Robot-mounted pruning shears need a slim cover over their metal head frame, which takes all the cutting force. The cover meets canes and sap, and comes off for cleaning.

From the frame's flange, with the shears' axis as centre:
- Flange 66 mm across and 4 thick, with eight M2.5 threads on a 60 mm circle, the first at 22.5°; socket-head screws, 8 mm long.
- The frame is up to 44 mm across and ends at 97 mm.
- Eight more screw heads, 5.5 mm across and 2.4 high, stand on the flange on a 53 mm circle, the first at 0°. The jaws' pivot has its nut on the -y side, 89 mm up, and this reaches 24.4 mm from the axis.
- The jaws leave through the front. They fill y = -2 to 6.1 and x = -16.4 to 22.6, counting the nose's way off over the parked jaws.
- Grease nipple on the -y side, 31 mm up. Grease points for a needle gun on the +y side at (x, height) = (-3, 60.4), (-7.4, 84) and (12, 89).
- At most 72 mm across at the root and 60 at the front.
- 1,000 a year.

With no cutting force to carry, the nose can be a thin shell. Glass-filled PA6 stands knocks and grease, and injection moulding forms it in one piece.

It tapers from 65 to 54 mm over 100 mm, so it slides between canes and leaves its mould easily. The wall is 2.5 mm, or 2 mm along the screws' flutes, and the end wall clears the frame by 0.5 mm.

The eight screws stand inside the outline, so each gets a flute down the outside for its head and the key. A floor of 4.5 mm leaves 3.5 mm of an 8 mm screw in the flange. The flutes widen toward the tip, which lets the mould draw.

The front window is 40 x 9 mm, about half a millimetre wider than the jaws on each face, to keep chips out. One 6 mm hole and three 4 mm holes for grease are drilled afterwards, which saves side cores in the mould.

The model, in CadQuery:

```python
"""Shear nose."""

import math
import cadquery as cq

CLEARANCE = 2.9
ROOT, TIP, LENGTH = 65, 54, 100
SCREWS, TURN, COUNT = 30, 22.5, 8
FLUTE, FLOOR = 2.5, 4.5
CUP_WALL = 2.5
WINDOW, WINDOW_AT = (40, 9), (3.3, 2)  # in the nose's end, as small as the jaws let it be
OIL_HOLE = 6
OILER_Z = 127
GUN_HOLE = 4  # three in the nose's far side let a needle gun at the pins while the jaws stand parked
FRAME_Z = 36 + 56
FRAME_FLANGE = 4
PIVOT = (12, 185)
LEVER = 20
LEVER_SHUT = 176.5
LINK = 24
BLADE_OPEN = 18
PUSHER_PIN = (-3, 32)  # off the axis; only its x is used here


def polar(r, angle):
    return r * math.cos(math.radians(angle)), r * math.sin(math.radians(angle))


def make_round(profile):
    return cq.Workplane("XZ").polyline(profile).close().revolve()


def cup_angles():
    return [TURN + 360 * k / COUNT for k in range(COUNT)]


def flutes(r, low, high):
    """Channels down the outside to the screws' seats; they open out toward the tip."""
    d_low, d_high = (2 * (r + z * math.tan(math.radians(0.6))) for z in (low, high))
    flute = (
        cq.Workplane("XY", origin=(SCREWS + 8, 0, low))
        .slot2D(16 + d_low, d_low)
        .workplane(offset=high - low)
        .slot2D(16 + d_high, d_high)
        .loft(ruled=True)
    )
    return [flute.rotate((0, 0, 0), (0, 0, 1), a) for a in cup_angles()]


def cup_body(inset=0):
    """A cup's outside or, with inset, its hollow."""
    height = LENGTH - inset
    body = make_round([(0, 0), (ROOT / 2 - inset, 0), (TIP / 2 - inset, height), (0, height)])
    body = body.faces(">Z").edges().fillet(0.8 if inset else 1.5)
    for flute in flutes(FLUTE + 0.8 * inset, -1 if inset else FLOOR, LENGTH + 1):
        body = body.cut(flute)
    return body


def make_cup():
    window = (
        cq.Workplane("XY", origin=(*WINDOW_AT, LENGTH - CUP_WALL))
        .rect(*WINDOW)
        .extrude(CUP_WALL)
        .edges("|Z")
        .fillet(0.5)
    )
    seat = make_round([(0, 0), (CLEARANCE / 2, 0), (CLEARANCE / 2 + 0.05, FLOOR), (0, FLOOR)])
    shell = cup_body().cut(cup_body(CUP_WALL)).cut(window)
    for a in cup_angles():
        shell = shell.cut(seat.translate((*polar(SCREWS, a), 0)))
    return shell


def lever_pin(opening):
    """(x, z) of the pin in the blade's tail when the blade stands so many degrees open."""
    x, z = polar(LEVER, LEVER_SHUT + opening)
    return PIVOT[0] + x, PIVOT[1] + z


def pusher_pin(opening):
    x, z = lever_pin(opening)
    return PUSHER_PIN[0], z - math.sqrt(LINK ** 2 - (x - PUSHER_PIN[0]) ** 2)


NOSE_Z = FRAME_Z + FRAME_FLANGE
NOSE_HOLE_DEPTH = 16

oil_hole = (
    cq.Workplane("XZ", origin=(0, -ROOT / 2, -NOSE_Z))
    .pushPoints([(0, OILER_Z)])
    .circle(OIL_HOLE / 2)
    .extrude(-NOSE_HOLE_DEPTH)
)
gun_holes = (
    cq.Workplane("XZ", origin=(0, ROOT / 2, -NOSE_Z))
    .pushPoints([pusher_pin(BLADE_OPEN), lever_pin(BLADE_OPEN), PIVOT])
    .circle(GUN_HOLE / 2)
    .extrude(NOSE_HOLE_DEPTH)
)

result = make_cup().cut(oil_hole).cut(gun_holes)
```
